This plate ties the lower ends of three upright 10 mm rods under a small cassette lift and steadies the foot of its lead screw. Datum: midway between the two guide rods, y toward the third rod, z up from the rods' end faces.

- Rods at (±19, 0) and (0, 76), tapped M5, each clamped with 4 kN; the guide pair adds 2.5 N m about x.
- Screw at (0, −6), in a 15 × 5 mm ball bearing with its lower face at z = 0. It must float lengthwise and come out downwards.
- Stop post, 8 mm across, at (9.5, 17.5), foot at z = −1, pressing down with 165 N.
- M3 threads at (−12.2, 18), (−12.2, 29), (−13, 9.5), (−13, 23.5) and (7.5, 46).
- Switch tags and cables, 6 mm wide, pass through at x = 0, y = 14 to 66.

Clean indoor air; 200 a year.

The rods must end square and in line, so all the seats are bored in one set-up in a milled 6061 plate. Each rod stands on a seat floor 3 mm deep. Its 43 mm² of contact takes 4 kN at 94 MPa. Another 3 mm under the floor carries the screw's head, which makes the plate 6 mm thick.

The outline is a triangle 6.5 mm outside the rod centres, with a lobe of 10 mm radius round the bearing.

The bearing's bore runs right through and holds 2.6 mm of its width below the lead-in. A circlip groove keeps the ring at least 0.4 mm clear of the bearing, so it floats; with the ring out, it drops free. The post's hole is 4 mm deep, and the 2 mm left under it sees about 3 MPa in shear. A slot of 56 × 7 mm passes tags and cables; beside its front end, 12 mm of plate takes the 2.5 N m at 2,500 / 72 = 35 MPa.

The model, in build123d:

```python
"""End plate, with its underside on z = 0; the rods' end faces, which are the brief's z = 0, lie at z = 3 here."""

from build123d import *

CLEAR = {3: 3.4, 4: 4.5, 5: 5.5}  # ISO 273 clearance holes
EDGE = 0.4  # edge breaks and lead-ins
ROD_X = 19
STAY_Y = 76
GUIDES = [(-ROD_X, 0), (ROD_X, 0)]
RODS = [*GUIDES, (0, STAY_Y)]
SEAT_D = 10.02
END_SEAT_DEPTH = 3
SCREW_Y = -6
SCREW_AT = (0, SCREW_Y)
BEARING_D = 15
WIRE_SLOT_W = 7
END_T, END_R, LOBE_R, LOBE_BLEND = 6, 6.5, 10, 6
END_GROOVE_D, END_GROOVE_Z = 15.7, 1.5  # DIN 472 circlip, clear of the floating bearing; with it out, the screw comes out downwards
END_SLOT_L, END_SLOT_Y = 56, 40  # for the switch's terminals and the cables
GROOVE_W = 1.1
STOP_AT = (9.5, 17.5)
BUMPER_HOLE_D = 8.2
POST_SINK = 4
SWITCH_T = 6.4
MOUNT_HOLES = [(-5.5, 9), (5.5, 9)]
LOWER_LIMIT_Y = 23.5
END_CLIP = (7.5, 46)
ANGLE_AT = (-6.5, 16.5)
ANGLE_HOLES = [(6.5, -7), (6.5, 7)]
END_TAPS = [END_CLIP, *[(ANGLE_AT[0] - x, ANGLE_AT[1] + y) for x, y in ANGLE_HOLES], *[(-SWITCH_T / 2 - y, LOWER_LIMIT_Y + x) for x, y in MOUNT_HOLES]]
HIGH = (Align.CENTER, Align.CENTER, Align.MAX)
FLIP = Rot(180, 0, 0)


def above(points, z):
    """Hole places on a face that looks up."""
    return Locations(*[Pos(x, y, z) for x, y in points])


def below(points, z=0):
    """Hole places on a face that looks down."""
    return Locations(*[Pos(x, y, z) * FLIP for x, y in points])


def bore(d, depth, lead_in=0):
    """A flat-bottomed hole at the current places."""
    Cylinder(d / 2, depth, align=HIGH, mode=Mode.SUBTRACT)
    if lead_in:
        Cone(d / 2, d / 2 + lead_in, lead_in, align=HIGH, mode=Mode.SUBTRACT)


def end_plate_outline():
    with BuildSketch() as outline:
        Polygon(*RODS, align=None)
        offset(amount=END_R)
        with Locations(SCREW_AT):
            Circle(LOBE_R)
        fillet(outline.vertices().sort_by_distance((0, SCREW_Y, 0))[:2], LOBE_BLEND)
    return outline.sketch


with BuildPart() as plate:
    extrude(end_plate_outline(), END_T)
    with BuildSketch(), Locations((0, END_SLOT_Y)):
        SlotOverall(END_SLOT_L, WIRE_SLOT_W, rotation=90)
    extrude(amount=END_T, mode=Mode.SUBTRACT)
    chamfer(plate.edges().filter_by(Plane.XY), EDGE)
    with above(RODS, END_T):
        bore(SEAT_D, END_SEAT_DEPTH, EDGE)
        Hole(CLEAR[5] / 2)
    with Locations(SCREW_AT), Locations(Pos(0, 0, END_T), FLIP):
        bore(BEARING_D, END_T, EDGE)
    with below([SCREW_AT], END_GROOVE_Z):
        bore(END_GROOVE_D, GROOVE_W)
    with above([STOP_AT], END_T):
        bore(BUMPER_HOLE_D, POST_SINK, EDGE)
    with above(END_TAPS, END_T):
        Hole(3 / 2)

result = plate.part
```
